Needed: 40 a year of a holder that presses a robot's battery forward against the end wall of its tray, and that comes off by hand when the battery is changed.

The battery weighs 5.3 kg. Measure back from its rear face and up from the surface that it slides on.

- Two foam pads, 36 x 36 x 10 mm, go between holder and battery, centred 24 up and 60 to each side. They are squeezed by 1.8 mm.
- The battery's carrying handle sticks out to the rear, from 50 up.
- M5 threads lie under the sliding surface, 83 back and 45 to each side, for thumb screws with 10 mm collars.
- Jolts push the battery back with up to 104 N.
- The tray is 184 wide inside and ends 123 back.

A plain angle does this job: a wall to press the foam, and a foot that reaches back to the threads, where fingers can get at the thumb screws. It is cut from 2 mm 5052 and bent once.

The wall is 44 mm high. That covers the pads, which end at 42, and passes 6 mm under the handle. At 170 mm the part is wide enough for both pads and goes easily into the tray.

The squeezed foam is 8.2 mm thick, so the 5.5 mm holes lie 74.8 mm behind the wall's face. The foot runs on to 90 mm. This gives a lever against tipping: 104 N at 24 mm height turns the clamp about its rear edge, 15 mm behind the screws, and pulls on each with about 82 N. The bend itself sees only some 20 MPa.

CAD program (CadQuery, mm):

```python
"""Battery clamp. Its pads press the battery against the tray's front wall; two thumb screws hold it.
In the part, y runs to the rear from the wall's padded face, 8.2 behind the battery's rear face, and z = 0 is the surface that the battery slides on.
BATTERY_FRONT, BATTERY_REAR, CLAMP_Y and CLAMP_SCREW_Y are measured from the robot's axle."""

import cadquery as cq

CLEAR = {3: 3.4, 4: 4.5, 5: 5.5, 6: 6.6, 8: 9, 10: 11, 12: 12.3, 16: 16.5}
BATTERY, BATTERY_FRONT = (180, 165, 120), 48  # width, depth, height; it lies with its lid to the rear
BATTERY_REAR = BATTERY_FRONT + BATTERY[1]
FOAM = (36, 36, 10)
FOAM_SQUEEZE = 1.8
CLAMP_T, CLAMP, CLAMP_SCREW_X, CLAMP_SCREW_Y = 2, (170, 90, 44), 45, 296  # width, foot, height
CLAMP_Y = BATTERY_REAR + FOAM[2] - FOAM_SQUEEZE


def pair(x, y=0):
    return [(-x, y), (x, y)]


CLAMP_SCREWS = pair(CLAMP_SCREW_X, CLAMP_SCREW_Y)


def make_angle_bracket(size, t, foot_holes, foot_d):
    """A folded angle: its outer corner is the x axis, the foot runs along +y. The inside radius is t."""
    w, foot, high = size
    bracket = (
        cq.Workplane("YZ")
        .moveTo(0, high)
        .lineTo(0, 2 * t)
        .tangentArcPoint((2 * t, 0), relative=False)
        .lineTo(foot, 0)
        .lineTo(foot, t)
        .lineTo(2 * t, t)
        .tangentArcPoint((t, 2 * t), relative=False)
        .lineTo(t, high)
        .close()
        .extrude(w / 2, both=True)
    )
    holes = cq.Workplane("XY").pushPoints(foot_holes).circle(foot_d / 2).extrude(t)
    return bracket.cut(holes)


CLAMP_HOLES = ([(x, y - CLAMP_Y) for x, y in CLAMP_SCREWS], CLEAR[5])

result = make_angle_bracket(CLAMP, CLAMP_T, *CLAMP_HOLES)
```
